A pinion inside a barn robot turns its large drum through this internally toothed part. The pinion has 20 teeth of module 4 at a 20 degree pressure angle, is 16 mm wide, and turns about an axis 440 mm from the drum's. The toothed part is welded into a stainless ring of 990 mm bore. The drum turns at 10 rpm in both directions, and in a jam the pinion loads the teeth with 640 N. A roller on the same bore sets the pinion's depth, so slight run-out does no harm. The drum may lift 6 mm while it works, and grease, dust and damp are to be expected. The shop can't gear-cut anything over 300 mm, but each robot also needs a plain disc of 8 mm stainless, 940 mm across. 200 a year.

The centre distance of 440 mm and the pinion's 40 mm pitch radius put the pitch circle at 480 mm, which is 240 teeth. No gear cutter here takes that, and at 10 rpm none is needed: the laser cuts the teeth.

I use 8 mm stainless 304. The tooth tips lie at a radius of 476 mm, so the 940 mm disc comes out of the ring's middle and the ring costs hardly any sheet. One tooth alone sees about 640 / (8 x 4 x 0.48) = 42 MPa, so half the pinion's width is enough, and the wider pinion covers the drum's lift.

Each gap is 0.5 mm wider than half a pitch, which allows for the laser's edge and for welding. Behind the root, at a radius of 485 mm, 10 mm of solid rim remain to the outer edge, where the weld runs.

The part in CadQuery (millimetres):

```python
"""Gear ring. Its gaps have the shape of outer teeth."""

import math
import cadquery as cq

TRACK_R = 495
GEAR_MODULE = 4
PRESSURE_ANGLE = 20
RING_TEETH = 240
GEAR_T = 8
RING_BACKLASH = 0.5
GEAR_R = GEAR_MODULE * RING_TEETH / 2


def polar(r, degrees):
    return cq.Vector(r * math.cos(math.radians(degrees)), r * math.sin(math.radians(degrees)), 0)


def involute_angles(radii, thinner):
    """Half the angle of a tooth at each radius, the tooth so much thinner than half a pitch."""
    base_r = GEAR_R * math.cos(math.radians(PRESSURE_ANGLE))

    def involute(r):
        return math.tan(math.acos(base_r / r)) - math.acos(base_r / r)

    return [math.degrees((math.pi * GEAR_MODULE / 2 - thinner) / (2 * GEAR_R) + involute(GEAR_R) - involute(r)) for r in radii]


tips = GEAR_R - GEAR_MODULE
roots = GEAR_R + 1.25 * GEAR_MODULE
radii = [tips, (tips + roots) / 2, roots]
angles = involute_angles(radii, -RING_BACKLASH)
pitch = 360 / RING_TEETH

edges = []
for i in range(RING_TEETH):
    middle = i * pitch
    right, left = ([polar(r, middle + side * a) for r, a in zip(radii, angles)] for side in (-1, 1))
    next_right = polar(tips, middle + pitch - angles[0])
    edges += [
        cq.Edge.makeThreePointArc(*right),
        cq.Edge.makeThreePointArc(right[-1], polar(roots, middle), left[-1]),
        cq.Edge.makeThreePointArc(*reversed(left)),
        cq.Edge.makeThreePointArc(left[0], polar(tips, middle + pitch / 2), next_right),
    ]

opening = cq.Workplane("XY").add(cq.Wire.assembleEdges(edges)).toPending().extrude(GEAR_T)
result = cq.Workplane("XY").circle(TRACK_R).extrude(GEAR_T).cut(opening)
```
